An axis that runs past its travel has to be caught by something solid. This part is that stop: a rubber-like buffer on the moving carriage strikes it. The buffer is 15 in diameter, its axis 11 above the bed, and it brings up to 800 N along the travel.

The part stands on an 8 mm aluminium bed, inside the loop of the drive belt. The strands' teeth run 8 mm to either side of the buffer's axis. A pulley flange turns 23 mm behind the face that is struck, and the carriage plate passes 28 above the bed. The part must not shift when hit, and must come off without removing the belt. Five a machine, 1,500 a year.

With only 16 mm between the belt's teeth, the block is 14 wide, leaving 1 mm a side. It is 18 high, so its face backs nearly the whole buffer, and 18 long, which stays clear of the pulley.

Two M5 screws go straight down through 5.5 holes, 9 apart on the line of the blow. The blow tries to tip the block about its rear edge with 800 x 11 = 8,800 N mm. Shared by distance from that edge, the front screw takes about 590 N, well within an M5. The heads end 23 above the bed, under the carriage, and a key reaches them from above with the belt in place.

It is a plain block of 6061, milled from bar, with no feature beyond the two holes.

CAD program (CadQuery, mm):

```python
"""Stop block."""

import cadquery as cq

CLEAR = {3: 3.4, 4: 4.5, 5: 5.5, 6: 6.6, 8: 9}
STOP_L, STOP_W, STOP_H, STOP_SCREWS = 18, 14, 18, [(-4.5, 0), (4.5, 0)]

stop = (
    cq.Workplane("XY")
    .rect(STOP_L, STOP_W)
    .extrude(STOP_H)
    .faces(">Z")
    .workplane(origin=(0, 0, STOP_H))
    .pushPoints(STOP_SCREWS)
    .hole(CLEAR[5])
)

result = stop
```
